This plate bridges an ROV's two side panels and takes the tether's pull. Five a year.

Datum: its centre, in the plane of the panels' upper edges; y across the ROV.
- Side panels: 12 mm thick, outer faces at y ±169. They take M5 bolts from above at x ±70, y ±163.
- Swivel housing on top: flange 108 mm in diameter, 4 thick, with six M4 x 12 screws on a 92 mm circle, the first on the x axis.
- A 4 mm cable leaves the swivel downward at the centre.
- Below, two clamps rise to 4.4 mm under the datum at x ±45, y 0, right beneath two of those screws.

The tether can pull 500 N upward. The plate is handled and seen, in salt water and sun.

Bending between the panels decides the thickness. The 500 N arrives at six screws and leaves at bolts 163 mm from the middle: 250 x 163 - 167 x 40, about 34,000 N mm. Across the centre the holes leave 130 mm of the 165 mm width. At 5 mm thickness the modulus is 130 x 5² / 6 = 540 mm³, and the stress 63 MPa. 5052-H32 yields near 190 and stands salt water.

M4 locknuts are 5 mm high and find no room over the clamps. Self-clinching M4 nuts go in 5.4 mm holes from below and hang down only 2 mm. The 12 mm screws end 3 mm under the plate, 1.4 mm clear of the clamps; longer ones would strike them. The tether's pull draws them tighter into the plate.

A 24 mm hole in the middle passes the cable with room for its bend. The four M5 holes are 5.5 mm, and the corners have a 6 mm radius.

The flat blank is laser-cut, its edges are broken for the hands, and it is powder coated. The six nut holes and the nuts' seats underneath are masked: the coat would narrow the holes by 0.1 to 0.2 mm, and the nuts must bite bare metal.

The model, in build123d:

```python
"""Top plate."""

import functools
import math
from build123d import *

CLEAR = {2: 2.4, 2.2: 2.6, 2.5: 2.7, 2.9: 3.2, 3: 3.4, 3.5: 4, 4: 4.5, 4.2: 4.5, 5: 5.5, 6: 6.6}
CLINCH_D = 5.4
PANEL_T = 12
ROV_W = 338
INSIDE = ROV_W / 2 - PANEL_T
PLATE_L, PLATE_T, PLATE_SCREW_XS = 165, 5, (-70, 70)  # the tether's 500 N stress it to 63 MPa
SWIVEL_CIRCLE = 92
SWIVEL_SCREWS = 6
BOTH = (1, -1)


def polar(radius, angle):
    return radius * math.cos(math.radians(angle)), radius * math.sin(math.radians(angle))


PLATE_SCREWS = [(x, s * (INSIDE + PANEL_T / 2)) for s in BOTH for x in PLATE_SCREW_XS]
SWIVEL_HOLES = [polar(SWIVEL_CIRCLE / 2, 360 * k / SWIVEL_SCREWS) for k in range(SWIVEL_SCREWS)]


@functools.cache
def make_top_plate():
    with BuildPart() as plate:
        with BuildSketch():
            RectangleRounded(PLATE_L, ROV_W, 6)
            with Locations(*PLATE_SCREWS):
                Circle(CLEAR[5] / 2, mode=Mode.SUBTRACT)
            with Locations(*SWIVEL_HOLES):
                Circle(CLINCH_D / 2, mode=Mode.SUBTRACT)
            Circle(12, mode=Mode.SUBTRACT)
        extrude(amount=PLATE_T)
    return plate.part


result = make_top_plate()
```
